Top plate of a linear axis, carrying the customer's tooling. Datum: middle of its top face, z up. Tooling needs M8 threads at y = ±37, x = 0, ±40, ±80, ±90 and ±120, and on a 45 square; a sensor flag needs two M5 in one side, 20 apart. The plate rests at z = −9.7 on two belt anchors, 64 wide and ending at x = ±127.5, with 59 wide necks reaching in to x = ±16. Guide blocks, 63 wide, lie under them, tops at z = −21.5; the blocks' end caps, 44 wide with tops at z = −22.5, reach out to x = ±137.5. M6 screws with 10 mm heads 4 high, on 11 mm washers, hold each at x = ±80 and ±120, y = ±26.5. Each anchor must be pushed up to 15 inward, at y = ±25.5, z = −15, against 5,270 N of belt pull. The 32 mm belt leaves over both ends, its back at z = −13.9. Bumpers, 20 in diameter, meet the ends at y = ±29, z = −11. Width limit 100; side load 2,370 N. 200 a year.

The anchors move while the tooling's threads stay put, so the plate is milled from 6061-T6 with recesses below and slots above. It is 300 × 90 × 25. Both anchor seats are 64.4 wide and cut in one set-up, so that they lie on one level. Only 0.8 mm remains between them and the M8 threads in the outer rows, which are 20 deep.

The M6 screws run in slots with 15 mm of travel. Their recesses are 5.8 deep: washer and head take 5.6, so nothing stands above the top, and a 3.9 mm ledge is left to clamp on.

Beyond the seats each end keeps a 19.5 mm wall, threaded for two M8 set screws that push the anchor and take 2,635 N each. A way 36 wide lets the belt out with 1.4 mm above its back. The threads on the 45 square are only 9.7 deep, over the anchors' relief.

CAD program (CadQuery, mm):

```python
"""Carriage plate. Its top face is z = 0."""

import math
import cadquery as cq

HEIGHT = 131
WIDTH = 80
EDGE = 0.5  # broken edges and lead-ins
TAP_DRILL = {4: 3.3, 5: 4.2, 6: 5.0, 8: 6.8, 10: 8.5}
CARBIDE_POINT = 140
MOUTH = 0.2  # chamfer of a tapped or reamed hole
POCKET_CORNER = 6.5
CARRIAGE_L, CARRIAGE_W, CARRIAGE_T, CARRIAGE_CHAMFER = 300, 90, 25, 2
CHANNEL_W, CHANNEL_DEPTH = 16, 2
LOAD_SCREW, LOAD_THREAD, LOAD_ROW = 8, 20, 37
LOAD_HOLES = [(x, y) for y in (-LOAD_ROW, LOAD_ROW) for x in (-120, -90, -80, -40, 0, 40, 80, 90, 120)]
CENTRE_SQUARE = 45  # four more M8, 9.7 deep over the anchors' necks
FLAG_SCREW, FLAG_SPACING, FLAG_DROP = 5, 20, 15.5
RECESS_W, RECESS_DEPTH, SLOT_W, TAKE_UP = 11.2, 5.8, 6.4, 15
SEAT_FROM, SEAT_TO, SEAT_W, SEAT_CORNER = 40, 130.5, 64.4, 3.2  # takes the anchor with 0.2 a side, and leaves 0.8 to the load threads
RELIEF_L, RELIEF_W = 118, 60  # between the seats
BELT_WAY_W, BELT_WAY_Z, CAP_WAY_W = 36, 118.5, 45  # through the ends, for the belt and the blocks' end caps
RAIL_SEAT_DEPTH = 0.5
RAIL_Z = WIDTH - RAIL_SEAT_DEPTH
BLOCK_X = 100
BLOCK_H = 30
BLOCK_ALONG, BLOCK_ACROSS = 40, 53
BLOCK_TOP = RAIL_Z + BLOCK_H
BLOCK_HOLES = [(x * BLOCK_ALONG / 2, y * BLOCK_ACROSS / 2) for x in (-1, 1) for y in (-1, 1)]
ANCHOR_T = 11.8
TENSION_SCREW = 8
TENSION_Y = 25.5
TENSION_Z = 116
ANCHOR_TOP = BLOCK_TOP + ANCHOR_T


def tan(degrees):
    return math.tan(math.radians(degrees))


def mirrored(half):
    """A whole outline from its right half."""
    return half + [(-u, v) for u, v in reversed(half)]


def stepped_hole(d, depth, drill, drilled):
    """The room of a tapped or reamed hole: chamfered mouth at z = 0, finished size, then the drill and its point."""
    point = drill / 2 / tan(CARBIDE_POINT / 2)
    return (
        cq.Workplane("XZ")
        .polyline([(0, 0), (d / 2 + MOUTH, 0), (d / 2, -MOUTH), (d / 2, -depth), (drill / 2, -depth),
                   (drill / 2, -drilled), (0, -drilled - point)])
        .close()
        .revolve(360, (0, 0), (0, 1))
        .val()
    )


def tapped_hole(size, depth, drilled):
    return stepped_hole(size, depth, TAP_DRILL[size], drilled)


def tapped_through(size, depth):
    return stepped_hole(size, depth, TAP_DRILL[size], depth + EDGE)


def facing(origin, normal):
    return cq.Location(cq.Plane(origin=origin, normal=normal))


def placed(hole, places):
    """Copies of a hole's room at all its places."""
    return cq.Workplane("XY").newObject([hole.moved(place) for place in places])


def slot_centres():
    return [(side * (BLOCK_X + x - TAKE_UP / 2), y) for side in (-1, 1) for x, y in BLOCK_HOLES]


def underside():
    return cq.Workplane("XY", origin=(0, 0, -CARRIAGE_T))


base = HEIGHT - CARRIAGE_T
UPWARD = (True, True, False)

plate = (
    underside()
    .box(CARRIAGE_L, CARRIAGE_W, CARRIAGE_T, centered=UPWARD)
    .faces(">Z").edges("|X").chamfer(CARRIAGE_CHAMFER)
)
channel = (
    cq.Workplane("YZ")
    .polyline(mirrored([(CHANNEL_W / 2, -CHANNEL_DEPTH), (CHANNEL_W / 2 + CHANNEL_DEPTH, 0)]))
    .close()
    .extrude(CARRIAGE_L / 2, both=True)
)
plate = plate.cut(channel)

# Underside: seats of the anchors and the relief between them on one level, ways through the ends
relief = (
    underside()
    .box(RELIEF_L, RELIEF_W, ANCHOR_TOP - base, centered=UPWARD)
    .edges("|Z").fillet(POCKET_CORNER)
)
plate = plate.cut(relief)
for side in (-1, 1):
    seat = (
        underside()
        .box(SEAT_TO - SEAT_FROM, SEAT_W, ANCHOR_TOP - base, centered=UPWARD)
        .edges("|Z").fillet(SEAT_CORNER)
        .translate((side * (SEAT_FROM + SEAT_TO) / 2, 0, 0))
    )
    plate = plate.cut(seat)
for width, roof in ((BELT_WAY_W, BELT_WAY_Z), (CAP_WAY_W, BLOCK_TOP)):
    plate = plate.cut(underside().box(CARRIAGE_L, width, roof - base, centered=UPWARD))
plate = plate.cut(placed(
    tapped_through(TENSION_SCREW, CARRIAGE_L / 2 - SEAT_TO + EDGE),
    [facing((end * CARRIAGE_L / 2, y, TENSION_Z - HEIGHT), (end, 0, 0)) for end in (-1, 1) for y in (-TENSION_Y, TENSION_Y)],
))

# Slots in which blocks and anchors take up the belt
for width, depth in ((RECESS_W, RECESS_DEPTH), (SLOT_W, CARRIAGE_T)):
    slots = cq.Workplane("XY").pushPoints(slot_centres()).slot2D(TAKE_UP + width, width).extrude(-depth)
    plate = plate.cut(slots)

plate = plate.cut(placed(
    tapped_hole(LOAD_SCREW, LOAD_THREAD, CARRIAGE_T + EDGE),
    [cq.Location((x, y, 0)) for x, y in LOAD_HOLES],
))
plate = plate.cut(placed(
    tapped_through(LOAD_SCREW, HEIGHT - ANCHOR_TOP),
    [cq.Location((x * CENTRE_SQUARE / 2, y * CENTRE_SQUARE / 2, 0)) for x in (-1, 1) for y in (-1, 1)],
))
plate = plate.cut(placed(
    tapped_through(FLAG_SCREW, (CARRIAGE_W - RELIEF_W) / 2),
    [facing((side * FLAG_SPACING / 2, -CARRIAGE_W / 2, -FLAG_DROP), (0, -1, 0)) for side in (-1, 1)],
))

result = plate
```
